- Closes the lower end of an electrical cabinet and lets its cables out.
- Datum: the shell's lower end; depth is measured from the frame side.
- Shell: 400 long, 166 deep, of 2 mm steel sheet; this plate is welded to its end. On the door side the shell has two upright lips, each 30 wide, with 340 open between them.
- The door's foam seal is 10 wide. Along the bottom it presses on a strip from 5 to 15 above the shell's end, in the plane of the lips; this part must provide that strip across the opening.
- Eight cables leave downward through M16 glands, with lock nuts 22 across flats inside.
- Workshop air with dust and oil mist; cables may be tugged.
- One per press, 360 a year.

Two jobs meet here: a floor for the glands and a sill for the door's seal. A single bent sheet does both, in the same 2 mm DC01 as the shell, so it welds without trouble. It is laser cut, bent once, and powder coated with the shell after welding.

The floor is 400 x 166, matching the shell. Along the door side a lip turns up, 20 high over the plate's outside, so its top is 18 above the shell's end. The bend is finished below 5, and the foam lies wholly on flat metal. The lip is 339 long, leaving 0.5 at each end to weld shut. Notches beside it, 2 wide and 6.5 deep, free the bend from the corners. They open through the floor behind the seal, so they are welded shut too, and ground flush.

The eight 16.5 holes stand in one row, 70 from the frame side and 44 apart. Nuts measure about 25 over their corners, so a spanner fits between them.

The part in FreeCAD (millimetres):

```python
"""Gland plate. y = 0 is the shell's lower end and +Y points down; x is measured from the frame side, z from mid-length."""

import math

import FreeCAD as App
import Part
from FreeCAD import Vector

SHEET_T = 2
SHEET_R = 2.5
CABINET_L = 400
CABINET_D = 166
CABINET_LIP = 30
ROOF_LIP = 20
GLAND_X = 70
GLAND_YS = range(46, 355, 44)


def make_cabinet_roof():
    """The bent sheet before its gland holes are cut; the cabinet's roof is the same sheet.

    Its lip closes the frame on which the door seals; the corners are welded shut.
    """
    lip = CABINET_L - 2 * CABINET_LIP - 1
    plate = Part.makeBox(CABINET_D, SHEET_T, CABINET_L, Vector(0, 0, -CABINET_L / 2))
    corners = [
        e for e in plate.Edges
        if abs(e.Vertexes[0].Y - e.Vertexes[1].Y) > SHEET_T / 2
    ]
    plate = plate.makeFillet(SHEET_R + SHEET_T, corners)
    notch_w = SHEET_R + 2 * SHEET_T
    notch_l = lip + 2 * SHEET_T
    plate = plate.cut(
        Part.makeBox(2 * notch_w, SHEET_T, notch_l, Vector(CABINET_D - notch_w, 0, -notch_l / 2))
    )

    bend_x = CABINET_D - SHEET_T - SHEET_R
    z = -lip / 2
    inner = SHEET_R * math.sqrt(0.5)
    outer = (SHEET_R + SHEET_T) * math.sqrt(0.5)
    p1 = Vector(0, 0, z)
    p2 = Vector(bend_x, 0, z)
    p3 = Vector(CABINET_D - SHEET_T, -SHEET_R, z)
    p4 = Vector(CABINET_D - SHEET_T, SHEET_T - ROOF_LIP, z)
    p5 = Vector(CABINET_D, SHEET_T - ROOF_LIP, z)
    p6 = Vector(CABINET_D, -SHEET_R, z)
    p7 = Vector(bend_x, SHEET_T, z)
    p8 = Vector(0, SHEET_T, z)
    profile = Part.Wire([
        Part.makeLine(p1, p2),
        Part.Arc(p2, Vector(bend_x + inner, inner - SHEET_R, z), p3).toShape(),
        Part.makeLine(p3, p4),
        Part.makeLine(p4, p5),
        Part.makeLine(p5, p6),
        Part.Arc(p6, Vector(bend_x + outer, outer - SHEET_R, z), p7).toShape(),
        Part.makeLine(p7, p8),
        Part.makeLine(p8, p1),
    ])
    bent = Part.Face(profile).extrude(Vector(0, 0, lip))
    return plate.fuse(bent).removeSplitter()


holes = [
    Part.makeCylinder(16.5 / 2, SHEET_T, Vector(GLAND_X, 0, y - CABINET_L / 2), Vector(0, 1, 0))
    for y in GLAND_YS
]
result = make_cabinet_roof().cut(holes)
Part.show(result)
```
